The shaft of an external-rotor fan turns in two bearings and carries the rotor at its front end. Heights are along the axis from the mounting wall. The rear bearing, 15 mm bore, lies from 10 to 19 with a DIN 471 circlip for a 15 mm shaft behind it. The front one, 17 mm bore, lies from 97 to 107 and is pushed on from the shaft's rear end. From 107 a steel hub with a 15 H7 bore begins, open at its far end and at least 29 mm deep. A cap closes the space behind at height 2.3. The rotor weighs 36 N, and magnetic pull grows with any bending, across an air gap of only 0.3 mm. Axial force on the hub reaches 130 N, and nothing but this joint retains the rotor. The shaft turns at 1,270 rpm. Make 20,000 a year.

Bending matters more than strength here, because every hundredth comes off the air gap. So the shaft is as thick between the bearings as the front one allows: 16.9 mm, just under its bore. That is 1.6 times as stiff as 15 mm throughout.

It is turned from C45, and the three fits are ground. The journals are 15.005 and 17.005 mm, a light press for inner rings that turn under a standing load. The hub seat is 15.04 h6. In a 15 H7 bore it is 0.011 to 0.040 mm tight, which holds about 3.4 kN at the loosest, far above 130 N.

The step at 107 sets how deep the shaft goes into the hub, and the step at 19 stops the rear bearing. Undercuts 2 mm wide at both let the grinding wheel run out and the parts seat squarely. The front end is chamfered to start the press fit.

CAD program (OpenSCAD, mm):

```openscad
// Shaft. Stepped: each inner ring is pressed on its own journal, and the front seat into the bush up to its shoulder.

$fn = 96;

SHAFT_TOP = 137;
BUSH_Z = 107;
SHAFT_D = 15;
SHAFT_Z = 6;
SHAFT_GRIP = 0.04;
GROOVE_D = 14.3;
GROOVE_W = 1.1;
REAR_BORE = 15;
REAR_W = 9;
REAR_Z = 10;
FRONT_BORE = 17;
FRONT_W = 10;
FRONT_Z = BUSH_Z - FRONT_W;
WAIST_D = FRONT_BORE - 0.1;  // the front bearing passes over the waist
JOURNAL_GRIP = 0.005;
UNDERCUT_W = 2;  // at each shoulder
UNDERCUT = 0.2;
REAR_SHOULDER = REAR_Z + REAR_W;

rear = (REAR_BORE + JOURNAL_GRIP) / 2;
front = (FRONT_BORE + JOURNAL_GRIP) / 2;
seat = (SHAFT_D + SHAFT_GRIP) / 2;

// [diameter, z, width]
grooves = [
    [GROOVE_D, REAR_Z - GROOVE_W, GROOVE_W],
    [REAR_BORE - 2 * UNDERCUT, REAR_SHOULDER - UNDERCUT_W, UNDERCUT_W],
    [SHAFT_D - 2 * UNDERCUT, BUSH_Z, UNDERCUT_W]
];

module shaft() {
    rotate_extrude()
        difference() {
            polygon([
                [0, SHAFT_Z],
                [rear - 0.5, SHAFT_Z],
                [rear, SHAFT_Z + 0.8],
                [rear, REAR_SHOULDER],
                [WAIST_D / 2, REAR_SHOULDER],
                [WAIST_D / 2, FRONT_Z - 1],
                [front, FRONT_Z - 0.5],
                [front, BUSH_Z],
                [seat, BUSH_Z],
                [seat, SHAFT_TOP - 1.5],
                [seat - 0.8, SHAFT_TOP],
                [0, SHAFT_TOP]
            ]);
            for (g = grooves)
                translate([g[0] / 2, g[1]])
                    square([front - g[0] / 2, g[2]]);
        }
}

shaft();
```
